In the gear case at a robot's elbow, a motor drives the innermost of three nested shafts. This part is the wheel on that shaft.

Datum: a retaining ring on the shaft, which bears on the wheel's rear face.

- Pinion: module 2, 30 teeth, 20° pressure angle, 70 mm between centres. Its teeth lie from −3 to 19 mm.
- Shaft: Ø25, with a key 5 mm wide that stands 2 mm proud, from 8 to 20 mm.
- At 29 mm sits a ball bearing. The wheel must push on its inner ring only, which is 32 mm across.
- Also from 29 mm, a Ø128 gear turns at another speed. Nothing may rub on it.
- Torque: 40 N m peak, in both directions, at up to 3,000 rpm, in grease.
- 3,000 a year.

With 70 mm between centres and 30 teeth on the pinion, the wheel has 2 × 70 / 2 − 30 = 40 teeth. They are 18 mm wide and lie wholly within the pinion's. At peak torque they carry 40 / 0.040 = 1,000 N.

The wheel also acts as the spacer between retaining ring and bearing, so it is 29 mm long. Ahead of the teeth a Ø40 hub gives the keyway 5 mm of cover. It stops at 27 mm, which keeps it 2 mm off the neighbouring gear. A last collar of Ø31.5 touches the inner ring alone. A closed collar would have only 0.7 mm of steel over the keyway, and 0.2 mm at the chamfered end. The key ends at 20 mm and would never load this bridge, but a case of some 0.4 mm from both sides would make it brittle right through, and the tight fit on the shaft would pull at it. It could crack and drop splinters beside the bearing. So the keyway is open outward through the collar, 5 mm wide from 27 to 29 mm, milled from the front face before hardening. The rest of the collar still locates the bearing.

The material is 16MnCr5, hobbed and case-hardened. The bore is ground 0.03 mm under size, so the wheel goes on warm and sits tight.

The part in FreeCAD (millimetres):

```python
"""J6 gear."""

import math
import FreeCAD as App
import Part
from FreeCAD import Vector

LEAD = 0.5
SHRINK = 0.03
BACKLASH = 0.06

# Teeth
module, teeth = 2, 40

# Diameter and end of each land
gear_d, gear_end = 84, 18
hub_d, hub_end = 40, 27
collar_d, collar_end = 31.5, 29
bore = 25 - SHRINK

key_width, key_height, key_depth = 5, 5, 3


def polar(r, angle):
    return Vector(r * math.cos(math.radians(angle)), r * math.sin(math.radians(angle)), 0)


def half_section():
    gear_r, hub_r, collar_r, bore_r = gear_d / 2, hub_d / 2, collar_d / 2, bore / 2
    outside = [(gear_r - LEAD, 0), (gear_r, LEAD), (gear_r, gear_end - LEAD), (gear_r - LEAD, gear_end),
               (hub_r, gear_end), (hub_r, hub_end - LEAD), (hub_r - LEAD, hub_end),
               (collar_r, hub_end), (collar_r, collar_end - LEAD), (collar_r - LEAD, collar_end)]
    inside = [(bore_r + LEAD, 0), (bore_r, LEAD), (bore_r, collar_end - LEAD), (bore_r + LEAD, collar_end)]
    points = [Vector(r, 0, z) for r, z in outside + inside[::-1]]
    return Part.Face(Part.makePolygon(points + points[:1]))


def keyway_top():
    return round(bore / 2 + key_height - key_depth + 0.3, 1)


def half_tooth(r):
    """Half the angle that an involute tooth of 20 degrees takes at radius r, in degrees."""
    pressure = math.radians(20)
    here = math.acos(min(1, module * teeth / 2 * math.cos(pressure) / r))
    return math.degrees((math.pi / 2 - BACKLASH) / teeth + math.tan(pressure) - pressure - math.tan(here) + here)


def tooth_gaps():
    """The ring round a spur gear's teeth, which the hob takes away."""
    pitch = module * teeth / 2
    root, tip = pitch - 1.25 * module, pitch + 1.1 * module
    foot = pitch * math.cos(math.radians(20))
    edges = []
    for k in range(teeth):
        middle = 360 * k / teeth
        rising, falling = ([polar(r, middle + s * half_tooth(r)) for r in (root, foot, (foot + tip) / 2, tip)] for s in (-1, 1))
        following = polar(root, 360 * ((k + 1) % teeth) / teeth - half_tooth(root))
        edges += [Part.LineSegment(rising[0], rising[1]).toShape(),
                  Part.Arc(rising[1], rising[2], rising[3]).toShape(),
                  Part.LineSegment(rising[3], falling[3]).toShape(),
                  Part.Arc(falling[3], falling[2], falling[1]).toShape(),
                  Part.LineSegment(falling[1], falling[0]).toShape(),
                  Part.LineSegment(falling[0], following).toShape()]
    toothed = Part.Face(Part.Wire(edges)).extrude(Vector(0, 0, gear_end))
    return Part.makeCylinder(tip + 2, gear_end).cut(toothed)


# The seam of the turned blank lies in a tooth gap and in the keyway, so that it splits no face
gear = half_section().revolve(Vector(0, 0, 0), Vector(0, 0, 1), 360)
gear = gear.rotated(Vector(0, 0, 0), Vector(0, 0, 1), 180 / teeth)

keyway = Part.makeBox(keyway_top(), key_width, collar_end, Vector(0, -key_width / 2, 0))
# The keyway is open through the collar, where a thin bridge would harden right through and crack
opening = Part.makeBox(collar_d / 2 + 1, key_width, collar_end - hub_end, Vector(0, -key_width / 2, hub_end))
gear = gear.cut(keyway).cut(opening).removeSplitter()

result = gear.cut(tooth_gaps())
Part.show(result)
```
